Steel stop bolts end the stroke of an air slide. Each needs a soft end, so that the table doesn't strike metal on metal. Datum: the bolt's flat end face, 8.6 mm across.

- Hole in the bolt: 5 mm wide for the first 1.5 mm, then 6 mm wide to a flat floor at 3.5 mm.
- The part stands 2 mm out of the bolt, since the stroke settings count on it.
- It meets a flat anodised aluminium face.
- Each stroke brings up to 0.11 J, with 281 N still pushing; the peak may reach 1,100 N. The table then rests on the part under 281 N.
- Pushed in by hand, it must stay in when the bolt is turned or the table leaves, and must be replaceable.
- Indoors, traces of grease. 6,000 a year.

It has to take blows, hold its length under a steady push, and snap into an undercut. Polyurethane (TPU) does all three, and a small mould pays at 6,000 a year.

The head is 8 mm across and 2 mm high. Its front face, 7.4 mm inside the chamfer, carries the steady push at 281 / 43 = 6.5 MPa. The stem reaches right to the floor of the hole, so head and stem bear together and the middle of the head doesn't sink in. For the same reason the tip is solid.

I expect about 0.6 mm of squeeze at the knock, and so a peak near 2 × (0.11 + 281 × 0.0006) / 0.0006 = 930 N. That is to be tested.

The neck is 5.25 mm across, a tight fit in the 5 mm hole. Behind it a barb of 5.8 mm springs out into the wider room, and tapers toward its end so that it pushes in by hand.

The model, in build123d:

```python
"""Adjuster tip. Origin: under the head. It is solid, and bears on the bolt's end and on the floor of its hole together."""

from build123d import *

EDGE = 0.3  # broken edges
MOUTH = 0.2  # the stem's end is this much smaller than the hole all round, so that it finds its way in
GRIP = 0.25  # polyurethane pieces are this much tight in their seats
BARB, BARB_PLAY = 0.4, 0.2  # how far their barbs catch, and the room that lets them spring out
TIP_D = 8
TIP_OUT = 2
TIP_STEM_D = 5
TIP_NECK = 1.5
TIP_ROOM_W = 2
TIP_IN = TIP_NECK + TIP_ROOM_W


def half_section(*points):
    """The section of a round piece, from (radius, z) corners."""
    with BuildSketch(Plane.XZ) as section:
        Polygon(*points, align=None)
    return section.sketch


def mushroom(head_d, head_t, hole_d, neck, stem):
    """The section of a bumper: its head stands on z = 0, its neck is tight in the hole, and its barb catches behind it."""
    head, hole, back = head_d / 2, hole_d / 2, -neck - BARB_PLAY
    return half_section((0, -stem), (hole - MOUTH, -stem), (hole + BARB, back - 0.5), (hole + BARB, back), (hole + GRIP / 2, back), (hole + GRIP / 2, 0),
                        (head, 0), (head, head_t - EDGE), (head - EDGE, head_t), (0, head_t))


with BuildPart() as tip:
    revolve(mushroom(TIP_D, TIP_OUT, TIP_STEM_D, TIP_NECK, TIP_IN), Axis.Z)

result = tip.part
```
